There is a service opening in the side of a robot's forearm, for reaching a motor's plugs. The forearm is an aluminium tube, 120 mm outside with 5 mm walls. The opening is 168 mm long and 66 wide, measured straight across, with 12 mm corners; its centre is the datum. Close it, to IP54, with sealant allowed. The tube has eight M4 threads, in two rows at 42° to either side of the opening's middle, at 26 and 78 mm both ways along from the datum. Other screws lie flush in the tube from 99 mm on, and must stay accessible. The forearm swings close past the upper arm, so keep the part low. It is opened a few times in the robot's life, and carries nothing but the odd knock. We build 300 arms a year with one each.

The lowest cover for a round tube is one that follows it. I take 2 mm 5052-H32, which rolls without cracking, laser cut it flat with its holes and roll it to an inner radius of 60 mm. It adds only the sheet and the screw heads to the arm. Flat sheet would need a flat milled on the tube.

The cover spans 96° and is 188 mm long. Along the sides it laps the tube by 15 mm, which is needed there for the screws: these stand 9 mm from the opening's edge and 6 mm from the cover's. At the ends it laps by 10 mm and stops 94 mm from the datum, 5 mm short of the neighbouring screws.

There are no screws across the ends. The curve makes the sheet stiff in that direction, and the sealant closes the lap. The eight holes are 4.5 mm, for M4, and the corners are rounded to 6 mm.

The part in CadQuery (millimetres):

```python
"""Hatch cover. Z is the tube's axis, from the tube's end; the opening faces +Y, and its centre, the datum, is at z = 145."""

import math
import cadquery as cq


def polar(radius, angle, at=(0, 0)):
    return at[0] + radius * math.cos(math.radians(angle)), at[1] + radius * math.sin(math.radians(angle))


M4_CLEAR = 4.5
TUBE_D = 120
TUBE_WALL = 5
HATCH = (66, 168)
HATCH_Z = 145
HATCH_SHEET = 2
HATCH_ARC = 96
HATCH_LAP = 10
HATCH_SCREW_ANGLE = 42
HATCH_TAPS = [(0, HATCH_Z + s) for s in (-78, -26, 26, 78)]

HATCH_R, HATCH_COVER_CORNER = TUBE_D / 2 + HATCH_SHEET, 6

height = HATCH[1] + 2 * HATCH_LAP
start, end = 90 - HATCH_ARC / 2, 90 + HATCH_ARC / 2

cover = (
    cq.Workplane("XY", origin=(0, 0, HATCH_Z - height / 2))
    .moveTo(*polar(TUBE_D / 2, start))
    .threePointArc((0, TUBE_D / 2), polar(TUBE_D / 2, end))
    .lineTo(*polar(HATCH_R, end))
    .threePointArc((0, HATCH_R), polar(HATCH_R, start))
    .close()
    .extrude(height)
    .edges("%LINE and (not |Z)")
    .fillet(HATCH_COVER_CORNER)
)

screws = (
    cq.Workplane("XZ", origin=(0, HATCH_R, 0))
    .pushPoints(HATCH_TAPS)
    .circle(M4_CLEAR / 2)
    .extrude(HATCH_R - (TUBE_D / 2 - TUBE_WALL - 1))
)
for s in (1, -1):
    cover = cover.cut(screws.rotate((0, 0, 0), (0, 0, 1), s * HATCH_SCREW_ANGLE))

result = cover
```
